A hand-tightened collar locks each folding arm of a drone. This lever, carried on the collar, keeps it from unscrewing.

Datum: the arm's axis at the joint face; x across, y up, z outward along the arm.

- Pivot: a 2.5 mm pin along z at (0, 27.5). Slot in the collar: 6.2 mm wide, centred on z = 0, floor at y = 23, from x = -19 to 6.5, then open to the ratchet.
- Ratchet: outside diameter 43 mm, root 39 mm, 15° pitch, from z = 0 to 3.4, then a plain land to z = 6. The locking wall is radial, at 45° between +x and +y.
- Spring: 4 mm in diameter, at x = -15, from y = 18.7 to 27.5 when engaged.
- It holds 3 N·m of unscrewing torque and is released by thumb. It must climb the land by itself as the collar slides inward.
- 720 a year.

The lever has a thumb paddle on one side of the pin and a pawl on the other. It is profiled from 7075, 6 mm thick, so it has 0.2 mm of play in the slot.

The pawl reaches 1.6 mm into the teeth. At 3 N·m the wall pushes with 3 / 0.0207 = 145 N. That force passes little more than 1 mm from the pin, on the side that draws the pawl in, so the spring need not resist it.

The paddle's round end reaches x = -30.8, 11.8 mm beyond the collar's slot, where a thumb finds it. Its underside has 2.7 mm to fall before it meets the slot's floor. That gives 8° and lifts the pawl about 2.7 mm, clear of the teeth. A shallow pocket keeps the spring in place.

The inboard half of the pawl is cut to a 45° cone. As the collar slides home, the cone rides up on the flange and the thumb is not needed.

The part in build123d (millimetres):

```python
"""Catch. The inboard half of its pawl is a cone, which rides up on the flange as the collar slides home."""

from math import atan2, cos, degrees, hypot, radians, sin
from build123d import *

CATCH_Y = 27.5
CATCH_T = 6
CATCH_FLOOR = 23
CATCH_PIN = (2.5, 12)
CATCH_UNDER = 1.8
PADDLE_L = 30
PAWL_ANGLE, PAWL_TIP, PAWL_R, PAWL_BACK, PAWL_PLAY, PAWL_THROAT = 45, 19.9, 0.6, 40, 0.15, 22.4
SPRING_X = -15
SPRING_POCKET = 4.4


def polar(r, angle):
    return r * cos(radians(angle)), r * sin(radians(angle))


def turned_by(angle, points):
    return [polar(hypot(x, y), degrees(atan2(y, x)) + angle) for x, y in points]


def catch_side():
    """Thumb paddle on -x, pawl on +x, in the collar's x and y."""
    at = lambda r, back: Vector(turned_by(PAWL_ANGLE, [(r, -PAWL_PLAY - back)])[0])  # along the wall of a tooth, and back from it
    hook, tip = at(PAWL_TIP + PAWL_R, 0), at(PAWL_TIP + PAWL_R, PAWL_R)
    back = tip + Vector(polar(PAWL_R, PAWL_ANGLE + 180 + PAWL_BACK))
    shoulder = back + Vector(polar(3.4, PAWL_ANGLE - 90 + PAWL_BACK))
    with BuildSketch() as side:
        with BuildLine():
            RadiusArc(hook, back, -PAWL_R)
            FilletPolyline(back, shoulder, shoulder + Vector(polar(5.5, PAWL_ANGLE)), (14, CATCH_Y - 0.5), (2, CATCH_Y + 3.7), (-20, CATCH_Y + 2), (-PADDLE_L, CATCH_Y - 0.5), radius=3)
            RadiusArc((-PADDLE_L, CATCH_Y - 0.5), (-PADDLE_L + 0.5, CATCH_Y - 3.3), -1.5)
            FilletPolyline((-PADDLE_L + 0.5, CATCH_Y - 3.3), (-23, CATCH_Y - CATCH_UNDER), (-5, CATCH_Y - CATCH_UNDER), (1.5, CATCH_FLOOR), (11, CATCH_FLOOR), at(PAWL_THROAT + 1.2, 0), hook, radius=1.6)
        make_face()
    return side.sketch


with BuildPart() as catch:
    extrude(catch_side(), CATCH_T / 2, both=True)
    Cone(PAWL_TIP + CATCH_T / 2, PAWL_TIP, CATCH_T / 2, align=(Align.CENTER, Align.CENTER, Align.MAX), mode=Mode.SUBTRACT)
    with Locations((0, CATCH_Y)):
        Hole(CATCH_PIN[0] / 2 + 0.05)
    with Locations(Pos(SPRING_X, CATCH_Y - CATCH_UNDER) * Rot(90, 0, 0)):
        Hole(SPRING_POCKET / 2, CATCH_UNDER)

result = catch.part
```
